- Guides a robot's front bumper, which slides 28 mm back when it touches something. Two pins share the work.
- Datum: the rear face of the bumper's 3 mm carrier plate at rest, on the pin's axis. The plate has a 5.5 mm hole there.
- Guides: two linear ball bushes of 10 mm bore, 35 mm long, centred 114 and 170 mm behind the datum, each rated at 372 N.
- At rest a stop washer, 24 mm across, must bear on the rear bush's back face, 187.5 mm behind the datum.
- A return spring of 11 mm bore surrounds the pin ahead of the bushes.
- Load: 32 N at the bumper's toe, 126 mm below the pins. A corner hit may put it all on one pin.
- Dust, indoors. 400 a year.

Balls would groove a soft bar, so the pin is hardened shaft steel of 10 mm, bought ground and cut to length on the lathe.

One pin taking the whole push carries 32 × 126 = 4 N m. At its weakest place, where a threaded bore leaves a tube of 10 by 5 mm, that is about 44 MPa. The bushes are 56 mm apart and see 72 N each, well under their rating.

It runs the full 187.5 mm from the carrier to the back of the rear bush, so a washer screwed to its end is the forward stop without any shoulder or groove. Both ends have an M5 thread 15 mm deep in the softer core, one for the carrier's screw and one for the washer's. The two ends are alike, so it cannot be fitted the wrong way round. Chamfers of 0.5 mm lead it past the balls.

The part in FreeCAD (millimetres):

```python
"""Bumper pin."""

import FreeCAD as App
import Part
from FreeCAD import Vector

LENGTH = 620
FRONT = -LENGTH / 2
COVER_T = 3
BUMPER_TRAVEL = 28
BUMPER_FRONT = FRONT - BUMPER_TRAVEL - 2  # pressed home, it still stands 2 mm ahead of the robot's other covers
PLATE = 3
ROD_THREAD = 15
CARRIER_Y = BUMPER_FRONT + COVER_T + 10
CARRIER_BACK = CARRIER_Y + PLATE
GUIDE_YS = (-210, -154)
GUIDE_L = 35
GUIDE_BACK = GUIDE_YS[1] + GUIDE_L / 2
GUIDE_PIN_D, GUIDE_PIN_L = 10, GUIDE_BACK - CARRIER_BACK


def shaft(d, start, end, edge=0.5):
    rod = Part.makeCylinder(d / 2, end - start, Vector(0, 0, start))
    return rod.makeChamfer(edge, [e for e in rod.Edges if isinstance(e.Curve, Part.Circle)])


d = GUIDE_PIN_D
length = GUIDE_PIN_L

rod = shaft(d, 0, length)
rod = rod.cut(Part.makeCylinder(5 / 2, ROD_THREAD))
rod = rod.cut(Part.makeCylinder(5 / 2, ROD_THREAD, Vector(0, 0, length - ROD_THREAD)))

result = rod
Part.show(result)
```
